At the head of a ski trainer's frame, one part ties two leaning arms together and carries two swivelling cord pulleys. Take as datum the midpoint between two M6 screws, 68 mm each side, that hold a flat wall bracket on its top face. The arms' inner faces lean out 11 degrees towards the top. Each arm is a channel, open inward: its flanges stand 30 mm forward and 32 mm back of the datum, and the front one reaches 21 mm in from that face. Each has 8.4 mm holes at 255.5 mm out, 31 down, 16 forward, and at 249.4 out, 62.5 down, 16 back. Each pulley housing turns on a 62 mm long sleeve with an M6 bolt, parallel to its arm. The sleeve's lower end is 205.3 mm out, 69.2 down and 50 forward. In use the pulley hangs 39 mm in front of this axis and takes 1,550 N, downward and 14 degrees forward, on either side or both. The housing must swing freely from forward to outward. Yearly need: 15,000, for indoor use.

Each pulley needs a support above and below its sleeve, and the arms need a tie. One 52 mm wide strip does both: it crosses the top, turns down inside each arm and turns in again under the pulley. Ears on its front edge reach out to the pivots and leave the front and outer side open.

The lower ear is the critical place. If it took the whole downward load of 1,500 N at the pivot, 24 mm from the strip, its 30 mm wide root would see 1,500 × 24 / (30 × 5² / 6) = 290 MPa. S355 steel 5 mm thick bears that; 4 mm would see 450 MPa. The ears therefore widen towards the root.

The piece is stamped, bent to a 7.5 mm inner radius and powder coated. The 6.4 mm pivot holes are drilled after bending, because bending error would put the upper and lower holes out of line. So are the 8.4 mm holes for the arms' screws: their edges lie only 3.3 mm from the bends, which would pull punched holes oval.

The part in CadQuery (millimetres):

```python
"""Top bracket."""

from math import radians, tan
import cadquery as cq

COL_D = 180
REAR = -38
FRONT = REAR - COL_D
LEAN = 11
ARM_X = 54.5
ARM_Z = 1040
ARM_T = 3
BRACKET_T, BRACKET_TOP, BRACKET_END = 5, 2121, 1089
BRACKET_W, BRACKET_Y = 52, FRONT + 30
SWIVEL_IN, SWIVEL_Y, SWIVEL_H, EAR_R = 45, -238, 62, 9
EAR_HOLE = 6.4
TIP_HOLE = 8.4

t, low = BRACKET_T, BRACKET_END - 1.5 * BRACKET_T - SWIVEL_H
arm = cq.Location((ARM_X, FRONT - BRACKET_Y, ARM_Z - BRACKET_TOP), (0, LEAN, 0))


def side(e):
    """The corners of one half of the strip, e outside its middle line."""
    x = -ARM_T - t / 2 + e
    corners = ((-SWIVEL_IN - EAR_R, low - e), (x, low - e), (x, BRACKET_END - t / 2 + e))
    places = [(arm * cq.Location((u, 0, w))).toTuple()[0] for u, w in corners]
    half = [(p[0], p[2]) for p in places]
    corner_x, corner_z = half[-1]
    return half + [(corner_x + (corner_z + t / 2 - e) / tan(radians(LEAN)), e - t / 2)]


def round_bends(body, corners, radius):
    """Round the edges across the strip at these corners."""
    edges = [body.edges(cq.selectors.NearestToPointSelector((x, 0, z))).val() for x, z in corners]
    return body.newObject(edges).fillet(radius)


# one half of the strip, bent to an inner radius of 1.5 t
outer, inner = side(t / 2), side(-t / 2)
part = (
    cq.Workplane("XZ")
    .polyline(outer + [(0, 0), (0, -t)] + inner[::-1])
    .close()
    .extrude(BRACKET_W / 2, both=True)
)
part = round_bends(part, outer[1:], 2.5 * t)
part = round_bends(part, inner[1:], 1.5 * t)

# ears above and below each pulley housing, wider at the root
back = BRACKET_Y - SWIVEL_Y - BRACKET_W / 2
for z in (-t, SWIVEL_H):
    swivel = arm * cq.Location((-SWIVEL_IN, SWIVEL_Y - FRONT, BRACKET_END - BRACKET_T - SWIVEL_H + z))
    ear = (
        cq.Workplane(cq.Plane(swivel))
        .moveTo(-EAR_R, 0)
        .threePointArc((0, -EAR_R), (EAR_R, 0))
        .lineTo(EAR_R + 2, 7)
        .lineTo(EAR_R + 12, back)
        .lineTo(-EAR_R, back)
        .close()
        .moveTo(0, 0)
        .circle(EAR_HOLE / 2)
        .extrude(t)
    )
    part = part.union(ear)

# holes for the arm's screws, with x down the arm and z out of the work
tip_seat = arm * cq.Location((-ARM_T, BRACKET_Y - FRONT, BRACKET_END), (0, 90, 0))
tip_holes = (
    cq.Workplane(cq.Plane(tip_seat))
    .pushPoints([(20, -16), (52, 16)])
    .circle(TIP_HOLE / 2)
    .extrude(7, both=True)
)
top_hole = cq.Workplane("XY").center(68, 0).circle(6.6 / 2).extrude(7, both=True)
part = part.cut(tip_holes).cut(top_hole)

result = part.mirror("YZ", union=True)
```
